Please design the clockwise propeller, seen from above, for a 34.5 g toy quadcopter. Two go on each toy, 400,000 a year.

It sits straight on the motor's shaft, which is 0.8 mm across and ends 4.5 mm above the motor's front face. Around the shaft a bush 2.2 mm across stands 0.5 mm high. A cap surrounds it, with its top 0.8 mm above the face and a 4.2 mm hole. Neighbouring parts leave room for a radius of 23 mm.

At full throttle each of the four must lift at least 13 gf. The motor then has about 0.8 mN m to give at 36,000 rpm. Owners must be able to pull a damaged propeller off by hand and push on a new one, without setting its height. It will hit walls and furniture indoors.

Pushing it on must set the height, so the bore is blind and 3.6 mm deep. The shaft's tip stops the hub 0.9 mm above the motor's face, 0.4 mm clear of the bush. Only the last 1.6 mm of the bore are tight, at 0.75 mm on the 0.8 mm shaft. The rest is 0.82 mm and guides it. That short grip is meant for removal by hand, and the pull needs a test.

The two blades reach 20.5 mm. Their chord grows to 6.3 mm at 14 mm radius, and the pitch falls from 36° at the root to 12° at the tip. I estimate 17 gf at 36,000 rpm, still to be measured.

Injection moulded PP is light and bends when it hits something. The blades are about 0.7 mm thick and thicken toward the hub. A blade of 0.058 g pulls with 0.000058 x 0.0113 x 3770² = 9.3 N on about 2 mm² at its root, or 4.7 MPa.

The part in build123d (millimetres):

```python
"""Propeller CW. z = 0 is the foot of the hub, 0.9 above the motor's front face."""

import math
from build123d import *

PROP_R, HUB_D, HUB_H, BLADE_Z, BLADE_T = 20.5, 3.2, 4.5, 3.1, 0.7  # blades as thin as the mould fills
HUB_BORE, HUB_DEPTH = 0.75, 3.6  # blind: the shaft's tip stops the hub 0.4 above the motor's bush
HUB_GRIP, HUB_GUIDE = 1.6, 0.82  # only the bore's end is tight, so that a propeller can be pulled off by hand
BLADE = [(1.0, 2.2, 36), (3, 3.0, 33), (6, 4.8, 27), (10, 6.1, 21), (14, 6.3, 17), (17.3, 5.3, 14), (19.4, 3.5, 13), (PROP_R, 1.2, 12)]  # radius, chord, pitch angle
hand = -1

sections = []
for r, chord, pitch in BLADE:
    slant, y = hand * math.tan(math.radians(pitch)), chord / 2 * math.cos(math.radians(pitch))
    thick = BLADE_T * math.hypot(1, slant) + max(0, 5 - r) * 0.08
    point = lambda v, up: Vector(r, v, BLADE_Z + v * slant + up)
    edge = 0.27
    sections.append(Wire([Edge.make_three_point_arc(point(-y, edge), point(0, thick * 0.62), point(y, edge)), Edge.make_line(point(y, edge), point(y, -edge)), Edge.make_three_point_arc(point(y, -edge), point(0, -thick * 0.45), point(-y, -edge)), Edge.make_line(point(-y, -edge), point(-y, edge))]))
blade = Solid.make_loft(sections)
with BuildPart() as prop:
    with BuildSketch(Plane.XZ):
        r, bore = HUB_D / 2, HUB_BORE / 2
        Polygon((bore + 0.25, 0), (r - 0.2, 0), (r, BLADE_Z - 1), (r, HUB_H - 0.3), (r - 0.3, HUB_H), (0.45, HUB_H), (0.3, HUB_H - 0.15), (0, HUB_H - 0.15), (0, HUB_DEPTH), (bore, HUB_DEPTH), (bore, HUB_DEPTH - HUB_GRIP), (HUB_GUIDE / 2, HUB_DEPTH - HUB_GRIP - 0.15), (HUB_GUIDE / 2, 0.3), align=None)
    revolve(axis=Axis.Z)
    add([blade, blade.rotate(Axis.Z, 180)])

result = prop.part
```
